- The sliding rod of a hydraulic leg that an underwater vehicle stands on, with 500 mm of travel.
- Upper end: a piston with an M12 thread, 21 mm deep, behind a recess 22 mm across and 3 deep.
- Lower end: a foot 90 mm across with an M12 stud, 18 mm long. It is changed with spanners.
- From the piston's seat to the foot's shoulder is 612 mm.
- It runs in a plastic bush of 22.15 mm bore, and in a seal and wiper for a 22 mm rod. It goes through them foot end first, with the seals already fitted.
- At full reach the foot's sole is 571 mm below the bush's lower guiding edge.
- Load there: 1000 N along the rod and 174 N across the sole; 3.7 kN along it at the relief valves.
- Silt and salt outside, oil inside.
- Eight a year.

Bending governs. Across the sole, 174 N on a 571 mm lever gives 99,400 N mm at the bush; a 21.95 mm rod carries that at 96 MPa, or 140 with the load on the foot's edge. Stainless 316 yields near 205, and a 16 mm rod would be at about 247. Buckling is far off: as a cantilever it holds about 17 kN, against 3.7.

I turn it from 316 bar because the surface is wetted by sea and oil in turn, and a plated steel rod would rust at the first scratch.

The top steps down to an M12 stud, 18 mm long, with a thread relief, and the full diameter enters the piston's recess by 3 mm to centre it. The lower end has an M12 thread 21 mm deep and two flats 18 mm apart. Flats on the full diameter would have sharp corners that cut the seals, so that end is a 21 mm neck with a tapered lead.

The part in CadQuery (millimetres):

```python
"""Leg rod, foot end down; z = 0 lies 47 above the foot's shoulder and 565 below the piston's seat."""

import cadquery as cq

SIDES = (1, -1)

PITCH = {12: 1.75}

ROD = 22
STROKE = 500
GLAND_H = 50
LEG_SPIGOT = 12
PISTON_Z = GLAND_H + LEG_SPIGOT + STROKE
ROD_END, STUD, ROD_PILOT, ROD_D = -47, 18, 3, ROD - 0.05
ROD_TOP = PISTON_Z + ROD_PILOT
FLATS, FLATS_LEN, ROD_NECK = 18, 12, 21  # spanner flats to ISO 6020-2, on a neck that passes the seals
ROD_OUT = [(ROD_NECK / 2 - 0.8, ROD_END), (ROD_NECK / 2, ROD_END + 2), (ROD_NECK / 2, ROD_END + FLATS_LEN + 1), (ROD_D / 2, ROD_END + FLATS_LEN + 3),
           (ROD_D / 2, ROD_TOP - 0.5), (ROD_D / 2 - 0.5, ROD_TOP), (6, ROD_TOP), (6, ROD_TOP + STUD - 1.2), (4.8, ROD_TOP + STUD)]
ROD_RELIEF = (ROD_TOP, 4, 9.4)


def section(outside):
    """Half the section of a turned piece, from radii and heights that run upward."""
    return cq.Workplane("XZ").polyline([(0, outside[0][1]), *outside, (0, outside[-1][1])]).close()


def groove(start, width, root, rim=60):
    return cq.Workplane("XY", origin=(0, 0, start)).circle(rim).circle(root / 2).extrude(width)


def tapped(body, face, size, depth):
    """Taps a hole in the middle of a face; threads stand at their major diameter."""
    pitch = PITCH[size]
    drill = round(size - pitch + 0.01, 1)
    return body.faces(face).workplane(origin=(0, 0, 0)).cboreHole(drill, size, depth, depth + 2 * pitch)


def spanner_flats(z):
    return (
        cq.Workplane("XY", origin=(0, 0, z))
        .pushPoints([(0, s * (FLATS + 5) / 2) for s in SIDES])
        .rect(ROD, 5)
        .extrude(FLATS_LEN)
    )


rod = (
    section(ROD_OUT)
    .revolve(360, (0, 0, 0), (0, 1, 0))
    .cut(groove(*ROD_RELIEF))
    .cut(spanner_flats(ROD_END))
)
rod = tapped(rod, "<Z", 12, STUD + 3)

result = rod
```
